When a robot joint loses power, a spring lifts a round block beside the motor shaft, and this part, which turns with the shaft, must run against it and stop.

Measured from the shaft's axis: the part sits on a 30 mm seat, gripped on both faces by friction washers of 30.2 to 36 mm, which slip at 2.2 N m. The block is 7.94 mm across, centred at radius 30, and needs about 4 ms to rise. A 2.94 mm rod stands on the same centre at all times and must never be touched. The part runs through a slot 3 mm high that is open inward from radius 28.4.

The shaft turns at up to 2,525 rpm and, once the block is up, may run on by 100° at most. Dry, up to 80 °C. 2,000 a year.

Four arms settle the timing. They stand 90° apart, inside the 100° allowed, and at 2,525 rpm one passes every 5.9 ms. Six would pass every 4 ms, as fast as the block rises.

The arms end at radius 28. That is 0.5 mm clear of the rod, yet 2 mm past the block's inner edge at 26. They taper from 7 mm at the root to 2.5 mm at the tip, with 2 mm fillets at the root.

The slip limits what the shaft adds to the blow: 2.2 N m / 0.028 m = 79 N across the arm. The weakest section is the ring beside an arm, 2.85 mm wide and 2 mm thick. Half the arm's moment, about 450 N mm, on 2.7 mm³ gives some 165 MPa.

The part's own 7.6 g can't slip. At 2,525 rpm it brings 0.096 J to the block. If arm, ring and block together give by an estimated 0.35 mm, that adds 2 × 0.096 J / 0.00035 m = 550 N. The blow is then about 630 N, eight times the slip's share, and the ring sees some 1,300 MPa. C45 at 50 HRC yields near 1,400 MPa, so it bears a stop from full speed only just. The part must be hardened and tempered to about 50 HRC, and stops from full speed must show that it neither bends nor cracks before the series is made.

A flat 2 mm piece can be laser cut and then hardened, and it has 0.5 mm above and below in the slot. The 30.3 mm bore turns freely on its seat.

The part in CadQuery (millimetres):

```python
"""Brake star 25. An arm strikes the block when the brake falls in; the star slips between its washers at twice the torque of arm and payload."""

import math
import cadquery as cq

BEARINGS = {6802: (15, 24, 5), 6803: (17, 26, 5), 6804: (20, 32, 7), 6805: (25, 37, 7), 6806: (30, 42, 7)}
PLUNGER = 3
BRAKE_ANGLE = 140
STAR = 2
STAR_ARMS = 4
STAR_ROOT = 7
STAR_TIP = 2.5
STAR_ROOM = 0.5


class Module:
    """One size of joint. Its origin is where its axis (z, toward the cap) crosses that of its branch (x)."""

    def __init__(self, bearings, brake_at):
        self.tail = BEARINGS[bearings[1]][0]
        self.star_seat, self.hub_d = self.tail + 5, self.tail + 11
        self.star_reach = brake_at - PLUNGER / 2 - STAR_ROOM


LARGE = Module(bearings=(6806, 6805), brake_at=30)
m = LARGE


def from_axis(edge):
    return math.hypot(edge.Center().x, edge.Center().y)


root = m.hub_d / 2 - 1
arm = (
    cq.Workplane("XY")
    .polyline([(root, -STAR_ROOT / 2), (m.star_reach, -STAR_TIP / 2), (m.star_reach, STAR_TIP / 2), (root, STAR_ROOT / 2)])
    .close()
    .extrude(STAR)
)

star = cq.Workplane("XY").circle(m.hub_d / 2).extrude(STAR)
for i in range(STAR_ARMS):
    star = star.union(arm.rotate((0, 0, 0), (0, 0, 1), BRAKE_ANGLE + (i + 0.5) * 360 / STAR_ARMS))

star = star.edges("|Z").filter(lambda e: from_axis(e) < m.hub_d / 2 + 0.5).fillet(2)
star = star.edges("|Z").filter(lambda e: from_axis(e) > m.star_reach - 0.5).fillet(0.5)
star = star.cut(cq.Workplane("XY").circle(m.star_seat / 2 + 0.15).extrude(STAR))

result = star
```
